Rear shell of a toy robot's eye module. It closes the module, fixes it to the head and lets the lead out.

Datum: the seam with the front shell, module centre, z forward.
- Four 4.8 mm slit pins enter from behind at (±40, -12) and (±40, 20). Their barbs catch 7.1 mm from the head posts, which lie at z -8.
- Bosses of 5 mm from the front shell reach 1 mm past the seam at (±28, -17) and (±12, 20.2), for 2.2 mm screws with 4.2 mm heads.
- The circuit board's back is at z 1.4. Light guides stand on its front at x ±24, y 14 and -6, and pass on a finger's push of 20 N on either eye. The board mustn't bend.
- The board's plug needs 16 x 11 mm round (0, 4), down to z -10.4. The lead's grommet snaps into a 12 x 7 mm hole in a 1.5 mm wall.

Room: 88.2 x 48.2 mm. 50,000 a year.

The push on the eyes decides the inside. Behind each light guide's foot stands a 3 mm post that ends at the board's back, so the load goes through the board into the shell. With 10 N on a post and 6.3 mm² at its tip, that is 1.6 N/mm². The 1.5 mm wall behind the posts will give more than they do, and should be tested.

The shell is an ABS injection moulding, 87.8 x 47.8 mm and 7.9 mm deep, which brings it up to the head posts. Four tubes with 4.9 mm counterbored holes take the pins. Four wells take the screw heads, and their mouths fit over the front shell's bosses and centre the halves.

Only the plug needs more depth, so a small box carries the wall back to z -11.9 there. The grommet's hole is in its floor.

Every hole runs along the pull, so the mould has no slides.

The model, in CadQuery:

```python
"""Eye back. Four posts back the board under the light guides' feet, and carry a finger's push on a lens into the shell."""

import math
import cadquery as cq

DRAFT = 0.6
WALL = 1.5
BEAM_W = 7.4  # beam of the pin-and-beam system
HOLE = 4.9  # pin hole of the pin-and-beam system
SINK, SINK_DEPTH = 6.2, 0.8  # counterbore of the pin-and-beam system
HEAD_Z = 128
SCREW_D = 2.2
SCREW_HEAD = 4.2
SCREW_FLOOR = 1.8
SPIGOT = 1  # a screw boss enters its well in the other half by this much
BOARD_T = 1.6
EYE_W = 87.8
EYE_H = 47.8
EYE_DEPTH = 7.9
EYE_CENTRE = 124
EYE_X = 24
EYE_UP = HEAD_Z - EYE_CENTRE
EYE_BOARD_Z = 3
GUIDE_FEET = 20
PLUG_ROOM, PLUG_ROOM_Z, GROMMET = (16, 11), -10.4, (12, 7)  # over the eye board's plug; the lead's far plug passes the grommet's hole
EYE_SCREWS = [(x, y) for s in (1, -1) for x, y in ((28 * s, -17), (12 * s, 20.2))]
EYE_PINS = [(x, y) for x in (40, -40) for y in (-12, 20)]


def turned(profile):
    """A solid of revolution from (radius, height) corners."""
    return cq.Workplane("XZ").polyline(profile).close().revolve(360, (0, 0, 0), (0, 1, 0))


def pillar(d, root, tip):
    """A round boss or core pin that narrows from its root to its tip."""
    lean = abs(tip - root) * math.tan(math.radians(DRAFT))
    return turned([(0, root), (d / 2, root), (d / 2 - lean, tip), (0, tip)])


def block(length, width, root, tip, radius, draft=DRAFT):
    """A rib, pad or pocket that narrows from its root to its tip."""
    lean = abs(tip - root) * math.tan(math.radians(draft))
    wide = cq.Sketch().rect(length, width).vertices().fillet(radius).reset()
    narrow = cq.Sketch().rect(length - 2 * lean, width - 2 * lean).vertices().fillet(radius - lean).reset()
    return (
        cq.Workplane("XY")
        .placeSketch(wide.moved(cq.Location((0, 0, root))), narrow.moved(cq.Location((0, 0, tip))))
        .loft(ruled=True)
    )


def pin_hole(height):
    """Pin hole with a counterbore at each end."""
    floor = height / 2 - SINK_DEPTH
    profile = [(HOLE / 2, floor), (SINK / 2 - 0.02, floor), (SINK / 2, height / 2), (0, height / 2)]
    return turned([*profile, *((r, -h) for r, h in reversed(profile))])


def screw_well(outside):
    """The tube that a case screw goes down, its bore, and the recess for the other half's boss."""
    seam, head = -SPIGOT, -SPIGOT - SCREW_FLOOR
    bore = turned([(0, outside), (SCREW_HEAD / 2 + 0.4, outside), (SCREW_HEAD / 2 + 0.25, head), (SCREW_D / 2 + 0.15, head),
                   (SCREW_D / 2 + 0.15, seam), (2.45, seam), (2.55, 0), (0, 0)])
    return pillar(7.4, outside + 1, 0), bore


EYES = [(EYE_X, EYE_UP), (-EYE_X, EYE_UP)]

back = block(EYE_W, EYE_H, 0, -EYE_DEPTH, 3).cut(
    block(EYE_W - 2 * WALL, EYE_H - 2 * WALL, 0, WALL - EYE_DEPTH, WALL)
)

tube, bore = screw_well(-EYE_DEPTH)
post = pillar(3, 1 - EYE_DEPTH, EYE_BOARD_Z - BOARD_T)
pin_boss = pillar(BEAM_W + 0.3, 1 - EYE_DEPTH, 0)
for x, y in EYES:
    for s in (1, -1):
        back = back.union(post.translate((x, y + s * GUIDE_FEET / 2, 0)))
for x, y in EYE_SCREWS:
    back = back.union(tube.translate((x, y, 0)))
for x, y in EYE_PINS:
    back = back.union(pin_boss.translate((x, y, 0)))

plug_box = block(*(size + 2 * WALL for size in PLUG_ROOM), 1 - EYE_DEPTH, PLUG_ROOM_Z - WALL, 2.5)
plug_room = block(*PLUG_ROOM, 2 - EYE_DEPTH, PLUG_ROOM_Z, 1)
grommet_hole = block(*(size + 0.2 for size in GROMMET), PLUG_ROOM_Z, PLUG_ROOM_Z - WALL, 1.1, 3)
back = (
    back.union(plug_box.translate((0, EYE_UP, 0)))
    .cut(plug_room.translate((0, EYE_UP, 0)))
    .cut(grommet_hole.translate((0, EYE_UP, 0)))
)

for x, y in EYE_SCREWS:
    back = back.cut(bore.translate((x, y, 0)))
for x, y in EYE_PINS:
    back = back.cut(pin_hole(EYE_DEPTH).translate((x, y, -EYE_DEPTH / 2)))

result = back
```
